This plate ends a row of three AA cells in a toy. Each toy has two, so 200,000 a year. One meets a cell's plus pip. The other has a coil spring soldered on, 6.6 mm outside and 5.6 inside.

Measure down from the underside of the bay's roof, and out from its end wall. The cell's axis is 7.5 mm down. The space beside the wall is 6.8 mm to one side of that axis, 0.1 less at the roof, and 7.6 to the other. Plastic lips hold the plate: they start 0.55 mm from the wall, end at 1.52, and leave 11.4 mm open between them. A cell's shoulder can rest on the lips, and its pip may be only 1 mm long.

Above, the 1.4 mm roof has a slot 4.7 mm wide for its first 0.5 mm, then 3.61 mm. A 26 AWG lead is soldered on top. The plate carries up to 1.7 A and about 5 N from the spring.

At 200,000 a year a progressive die pays, so the contact is one stamping of 0.4 mm brass strip. Nickel plating keeps the surface solderable and free of tarnish.

The plate is 13.2 mm wide and 13 mm high, and slips behind the lips. At 13.4 mm, half its width would take up all of the 6.7 mm on the narrow side at the roof, and it could rub. 13.2 mm leaves 0.1 there, and still puts 0.9 behind each lip. Flat, it would miss a short pip: with the cell's shoulder on the lips, a 1 mm pip stops 0.52 mm from the wall, and the plate's face is at 0.4. A dimple pressed 0.5 mm high brings the metal out to 0.9. Its 4.6 mm foot also centres the spring at the minus end.

The tag passes up through the roof. Two barbs make it 3.7 mm wide, 0.09 more than the slot, so they bite and hold the plate without a fastener. The lead is soldered in a 1 mm eye, 2.2 mm above the roof.

The model, in CadQuery:

```python
"""End contact, drawn lying flat: y = 0 is the underside of the bay's roof and y points up, z = 0 is the end wall and z points out from it,
and x = 0 is the cell's axis. CELL_Z and BAY_ROOF are heights above the ground. With bridge on, the code gives the plate that joins two cells."""

import cadquery as cq

CELL_PITCH = 14.6
CELL_Z = 14.7
BAY_ROOF = 22.2
CONTACT_T, CONTACT_W, CONTACT_H, CONTACT_TAG, CONTACT_EYE, CONTACT_BARB = 0.4, 13.2, 13, (3.7, 5.2), 3.6, 0.3
DIMPLE_D, DIMPLE_H = 3.6, 0.5  # it brings each contact within 0.65 of the lips, and a cell's pip is 1 long at least
SIDES = (1, -1)  # left and right


def whole(half):
    """An outline from its half on the side of +x."""
    return half + [(-a, b) for a, b in reversed(half) if a]


def outline(points, corner):
    """A polygon with round corners."""
    return cq.Sketch().polygon(points + points[:1]).vertices().fillet(corner).reset()


def contact_outline(bridge):
    half, (tag, long) = (CONTACT_W + bridge * CELL_PITCH) / 2, CONTACT_TAG
    shank = tag / 2 - CONTACT_BARB  # two barbs bite into the bay's roof
    return whole([(half, -CONTACT_H), (half, 0), (shank, 0), (shank, 0.7), (tag / 2, 0.7), (tag / 2, 1.3), (shank, long / 2), *([] if bridge else [(shank, long)])])


def dimples(bridge):
    """One before each cell: it meets a pip, or centres a spring."""
    return [(x, CELL_Z - BAY_ROOF) for x in ([s * CELL_PITCH / 2 for s in SIDES] if bridge else [0])]


bridge = False

plate = cq.Workplane("XY").placeSketch(outline(contact_outline(bridge), CONTACT_BARB / 2 - 0.02)).extrude(CONTACT_T)

for x, y in dimples(bridge):
    cone = cq.Workplane(obj=cq.Solid.makeCone(DIMPLE_D / 2 + DIMPLE_H, DIMPLE_D / 2, DIMPLE_H, cq.Vector(x, y, 0)))
    plate = plate.union(cone.translate((0, 0, CONTACT_T))).cut(cone)

if not bridge:
    eye = cq.Workplane("XY").center(0, CONTACT_EYE).circle(0.5).extrude(CONTACT_T)
    plate = plate.cut(eye)

result = plate
```
